Two shells form the left shoulder of a toy robot, and this is the rear one, 100,000 a year. From the shoulder's centre, with x outward, y back and z up, the upper arm's drum (radius 11.3 mm outward and 6.8 mm inward, y ±6.1, bored 6.9 mm along y) turns inside, and its stem, x −4.6 to 6.3 and y ±5.7, hangs out below and must swing 80° outward between stops. A peg along x ties the shoulder to the torso: an octagon 12.2 mm across flats from x −7.8 to −10.55, then a 10.1 mm neck as far as the torso at x −12.2. The front shell meets this one at y 0, with a 3.6 mm spigot 0.8 mm high and a 1.65 mm pilot hole on the y axis, and its rubber ring presses the drum backward. A 90 N pull along the arm is shared by both shells.

This half has to be bearing, stop and key seat at once, so I mould it in ABS with 1.5 mm walls, drawn along y.

A post of 6.6 mm at the parting and 6.76 mm at the cheek carries the drum, with 0.3 mm of play at the one and 0.14 mm at the other. It is hollow, because the screw's head sinks into a 4.2 mm well inside it. The ring of wall left is 20 mm², so 45 N makes about 2.2 MPa in shear. The post runs on to the back as a tube with the same 1.2 mm wall. There 45 N, halfway along the drum's half and 10.5 mm from the back's inner face, bends it with 470 N mm. That is 17.5 MPa even without the ribs around it, and ABS yields near 40 MPa. Around the post a cheek at y 6.15 takes the rubber ring's push through the drum.

The stem leaves through a slot 6.4 mm deep. Its ends lie 0.03 mm off the stem at 0° and at 80°, so they are the stops and need no extra piece.

The peg's octagon lies in a seat 12.3 mm across flats, behind a lip bored 10.2 mm. The octagon can neither turn nor pull out once both shells are screwed together.

Left solid, two places would be much thicker than the 1.5 mm walls and would sink on the visible back: the block behind the octagon, 4.2 mm thick along x and over 6 mm deep, and a full collar for the cheek, 3.1 mm thick around the screw's well. So three pockets core the block from the seat to y 11.3, which is 1.5 mm under the back beside its raised panel. They leave a 1.5 mm wall toward the torso, a 1.1 mm wall toward the drum and two 1.1 mm ribs at z ±2.5, under the octagon's corners. The wall toward the drum braces the ribs and bears the octagon's flats between them.

The cheek is no collar but the ends of four 1.1 mm ribs, which stand around the tube out to a radius of 5.3 mm. They are placed so that the seam between the drum's two halves doesn't cross them anywhere in its 80°.

The model, in build123d:

```python
"""Left cap rear."""

import math
from collections import namedtuple
from functools import cache
from build123d import *

WALL = 1.5
BOSS_WALL = 1.2
RIB = 1.1
DRAFT = 0.8
PIN_DRAFT = 0.6
SMOOTH = 99  # as an ease: the blend takes the whole of both sides
FRONT = Plane.XZ
Screw = namedtuple("Screw", "d length head head_high pilot spigot boss well")
SMALL = Screw(2, 6, 3.8, 1.6, 1.65, 3.6, 4.3, 4.2)
SPIGOT, SEAT = 0.8, 2.1  # a boss enters the other half so far; a screw's head bears so far from the parting
SPREAD_RANGE = 80
CUT = Mode.SUBTRACT
PEG_D = 10.1
PEG_KEY = 12.2
PEG_STEPS = (-4.4, -1.65, 4, 7.2)  # along the peg from the cap's face: key, journal, flange, end
FACE_GAP = 1.6
CAP_FACE = -12.2
CAP_EASES = [1, 2, SMOOTH, 2, SMOOTH, 2, 2, 1]
CAP = [  # depth, ease, corners (x, z)
    (0, 0, [(CAP_FACE, -13.4), (-7.5, -14.6), (4, -12), (13.2, -4.2), (14.4, 5), (11.8, 12), (5, 17), (CAP_FACE, 15.6)]),
    (4, 1, [(-12.1, -13.3), (-7.5, -14.5), (3.9, -11.9), (13.1, -4.15), (14.3, 5), (11.7, 11.9), (4.6, 16.7), (-12.1, 15.3)]),
    (9, 1.5, [(-12, -13), (-7.5, -14), (3.5, -11.2), (12.4, -4), (13.2, 4.6), (10.6, 10.9), (3.6, 14.2), (-12, 13.6)]),
    (12.8, 0, [(-11.7, -11), (-8.5, -11.8), (2.5, -9.4), (10.6, -3.8), (11, 3.8), (9.6, 9.4), (1.5, 12), (-11.7, 11.6)]),
]
CAP_PANEL, CAP_HIGH = [(-9.6, -9.6, 1), (1.5, -8, SMOOTH), (9.4, -3.3, 1), (8.8, 8.4, 1.5), (0, 11, SMOOTH), (-10.9, 10.2, 1)], 15
DRUM_HALF = 6.1
PIVOT_D = SMALL.well + 2 * BOSS_WALL
STEM_WIDE = (6.3, 4.6)


def lean(degrees):
    return math.tan(math.radians(degrees))


def spans(corners, eases):
    """Splits a run of corners into straights and blends. A span lists its poles as (corner, part of the way to the next)."""
    cuts = []
    for length, a, b in zip(corners, eases, eases[1:]):
        start, end = min(a / length, 0.4), min(b / length, 0.4)
        if SMOOTH in (a, b):
            start, end = (0.5, 0.5) if a == b else (1 - end, end) if a == SMOOTH else (start, 1 - start)
        cuts.append((start, 1 - end))
    found = []
    for k, (start, end) in enumerate(cuts):
        following = (k + 1) % len(cuts)
        if SMOOTH not in eases[k:k + 2]:
            found.append([(k, start), (k, end)])
        if eases[k + 1]:
            found.append([(k, end), (k, 1), (following, cuts[following][0])])
    return found


def poles(points, eases, closed):
    """The poles of each span of a polygon with eased corners."""
    points, eases = (points + points[:1], [*eases, eases[0]]) if closed else (points, [0, *eases, 0])
    lengths = [(b - a).length for a, b in zip(points, points[1:])]
    return [[points[k] + (points[k + 1] - points[k]) * t for k, t in span] for span in spans(lengths, eases)]


def curve(points):
    return Edge.make_line(*points) if len(points) == 2 else Edge.make_bezier(*points)


def patch(grid):
    if len(grid) == len(grid[0]) == 2:
        (a, b), (d, c) = grid
        if abs((b - a).cross(d - a).normalized().dot(c - a)) < 1e-8:
            return Face(Wire.make_polygon([a, b, c, d]))
    return Face.make_bezier_surface(grid)


def sculpt(net, across, closed=False):
    """A solid over a net of sections, each (ease, corners). across: the ease of each corner. An open net is a half, flat on its parting."""
    rows = [poles(points, across, closed) for _, points in net]
    steps = [sum((q - p).length for p, q in zip(a[1], b[1])) / len(a[1]) for a, b in zip(net, net[1:])]
    grids = [[[[p + (q - p) * t for p, q in zip(rows[k][j], rows[k + 1][j])] for k, t in band] for j in range(len(rows[0]))]
             for band in spans(steps, [0, *(ease for ease, _ in net[1:-1]), 0])]
    faces = [patch(grid) for band in grids for grid in band]
    ends = [[] if closed else [Edge.make_line(row[0][0], row[-1][-1])] for row in (rows[0], rows[-1])]
    faces += [Face(Wire([*map(curve, row), *end])) for row, end in zip((rows[0], rows[-1]), ends)]
    if not closed:
        faces.append(Face(Wire([curve([line[k] for line in band[k]]) for k in (0, -1) for band in grids] + ends[0] + ends[1])))
    return Solid(Shell(faces))


def grown(outline, by):
    """A polygon with each side moved outward."""
    points = [Vector(*p[:2]) for p in outline]
    turn = math.copysign(1, sum(a.cross(b).Z for a, b in zip(points, points[1:] + points[:1])))
    normals = [(b - a).normalized().cross(Vector(0, 0, turn)) for a, b in zip(points, points[1:] + points[:1])]
    moved = [p + (a + b) * (by / (1 + a.dot(b))) for p, a, b in zip(points, normals[-1:] + normals, normals)]
    return [(p.X, p.Y, *old[2:]) for p, old in zip(moved, outline)]


def stack(plane, outline, levels, ease=0):
    """An outline, its corners (u, v) or (u, v, ease), lofted through levels (height, inset) or (height, inset, ease)."""
    net = [((*level, 0)[2], [plane.from_local_coords((*p[:2], level[0])) for p in grown(outline, -level[1])]) for level in levels]
    return sculpt(net, [(*p, ease)[2] for p in outline], closed=True)


def pad(plane, outline, start, end, draft=DRAFT, ease=0):
    """An outline extruded with draft. It narrows toward its end, or widens if the draft is negative."""
    return stack(plane, outline, [(start, 0), (end, abs(end - start) * lean(draft))], ease)


def oblong(u0, u1, v0, v1):
    return [(u0, v0), (u1, v0), (u1, v1), (u0, v1)]


def turned(plane, at, profile, side=1):
    """A profile of corners (radius, height) or (radius, height, ease), revolved about the plane's normal through at."""
    points = [plane.from_local_coords((at[0], at[1] + p[0], side * p[1])) for p in profile]
    section = Face(Wire([curve(span) for span in poles(points, [(*p, 0)[2] for p in profile], True)]))
    return Solid.revolve(section, 360, Axis(plane.from_local_coords((*at, 0)), plane.z_dir))


def post(plane, at, d, start, end, draft=-DRAFT):
    """A round boss or core pin, of diameter d at its start. It widens toward its end."""
    return turned(plane, at, [(0, start), (d / 2, start), (d / 2 - abs(end - start) * lean(draft), end), (0, end)])


def polar(radius, degrees, at=(0, 0)):
    return at[0] + radius * math.cos(math.radians(degrees)), at[1] + radius * math.sin(math.radians(degrees))


def swung(point, degrees, at=(0, 0)):
    u, v = point[0] - at[0], point[1] - at[1]
    return polar(math.hypot(u, v), math.degrees(math.atan2(v, u)) + degrees, at)


def well(plane, at, side, screw):
    """The hole that a screw's head sinks into, with the socket for the other half's spigot."""
    r, s, w = screw.d / 2 + 0.15, screw.spigot / 2 + 0.08, screw.well / 2
    return turned(plane, at, [(0, -1), (s, -1), (s, SPIGOT + 0.1), (r, SPIGOT + 0.1), (r, SEAT), (w, SEAT), (w + 0.45, 32), (0, 32)], side)


def spigot(plane, at, side, screw, base=0):
    r = screw.spigot / 2
    return turned(plane, at, [(0, base + 0.5), (r, base + 0.5), (r, 0.2 - SPIGOT), (r - 0.2, -SPIGOT), (0, -SPIGOT)], side)


def pilot(plane, at, side, screw, depth, start=0):
    """The pilot hole of a tapping screw, cored on down to the wall."""
    return post(plane, at, screw.pilot, side * (start - 1), side * depth, PIN_DRAFT)


def ring_of(radius, count, at=(0, 0), start=0):
    return [polar(radius, start + 360 * k / count, at) for k in range(count)]


def octagon(across):
    return ring_of(across / 2 / math.cos(math.pi / 8), 8, start=22.5)


def key_seat(plane):
    """The room for a peg's keyed end; the plane's normal is the peg's axis, toward the torso."""
    return [pad(plane, octagon(PEG_KEY + 0.1), PEG_STEPS[0] - 0.1, PEG_STEPS[1] + 0.05, 0), post(plane, (0, 0), PEG_D + 0.1, PEG_STEPS[1], 1, 0)]


def peg_plane(arm, way=1):
    return Plane(arm.from_local_coords((way * CAP_FACE, 0, 0)), x_dir=-arm.z_dir, z_dir=-way * arm.x_dir)


def cap_half(side):
    """The cap turns with its peg; the upper arm's drum turns on the post inside it, as far as the slot goes."""
    net = [(ease, [Vector(x, -side * depth, z) for x, z in corners]) for depth, ease, corners in CAP]
    inside = [(ease, [Vector(x, -side * depth, z) for x, z in grown(corners, -WALL)]) for depth,
              (_, ease, corners) in zip((-1, 3.8, 8.4, CAP[-1][0] - WALL), CAP)]
    stop = [swung((STEM_WIDE[0] + 0.03, z), SPREAD_RANGE) for z in (-6, -22)]
    slot = [(-STEM_WIDE[1] - 0.03, -22), (20, -22), stop[1], stop[0], (-STEM_WIDE[1] - 0.03, -6)]
    cheek = DRUM_HALF + (FACE_GAP - 0.05 if side > 0 else 0.05)
    with BuildPart() as hollow:
        add([sculpt(inside, CAP_EASES, closed=True), stack(FRONT, CAP_PANEL, [(side * 10, 2.1), (side * (CAP_HIGH - WALL), 2.4)])])
        add(pad(FRONT, oblong(CAP_FACE, CAP_FACE - PEG_STEPS[0] - 0.2, -7.4, 7.4), -2 * side, 20 * side, -0.6), mode=CUT)
        if side > 0:
            add(turned(FRONT, (0, 0), [(0, 0), (PIVOT_D / 2, 0), (PIVOT_D / 2 + 0.08, cheek), (5.3, cheek), (5.45, 20), (0, 20)], side), mode=CUT)
        else:  # the post runs on to the back as a tube, and the ends of its four ribs are the cheek
            add(turned(FRONT, (0, 0), [(0, 0), (PIVOT_D / 2, 0), (PIVOT_D / 2 + 0.26, 20), (0, 20)], side), mode=CUT)
            add([pad(FRONT, [swung(p, a) for p in oblong(-5.3, 5.3, -RIB / 2, RIB / 2)], side * cheek, side * 20, -PIN_DRAFT)
                 for a in (10, 70)], mode=CUT)  # the seam of the drum's halves never crosses them
    with BuildPart() as cap:
        add(sculpt(net, CAP_EASES, closed=True))
        add(stack(FRONT, CAP_PANEL, [(side * 12, 0), (side * 13.4, 0.1, 0.3), (side * CAP_HIGH, 1.7)]))
        add(hollow.part, mode=CUT)
        add(stack(FRONT, slot, [(-side, -0.1), (side * 4.6, 0), (side * (DRUM_HALF + 0.3), 0.03)]) - post(FRONT, (0, 0), 16, -20, 20, 0), mode=CUT)
        add(key_seat(peg_plane(Plane.XY)), mode=CUT)
        pockets = [oblong(CAP_FACE - PEG_STEPS[1], CAP_FACE - PEG_STEPS[0] - 0.1 - RIB, *z) for z in ((-PEG_KEY / 2, -3), (-2, 2), (3, PEG_KEY / 2))]
        add([pad(FRONT, pocket, side * 2, side * (CAP[-1][0] - WALL), PIN_DRAFT) for pocket in pockets], mode=CUT)  # core the block behind the key
        if side > 0:
            add(spigot(FRONT, (0, 0), side, SMALL))
            add(pilot(FRONT, (0, 0), side, SMALL, CAP_HIGH - WALL), mode=CUT)
        else:
            add(well(FRONT, (0, 0), side, SMALL), mode=CUT)
    return cap.part


@cache
def make_left_cap_rear():
    return cap_half(-1)


result = make_left_cap_rear()
```
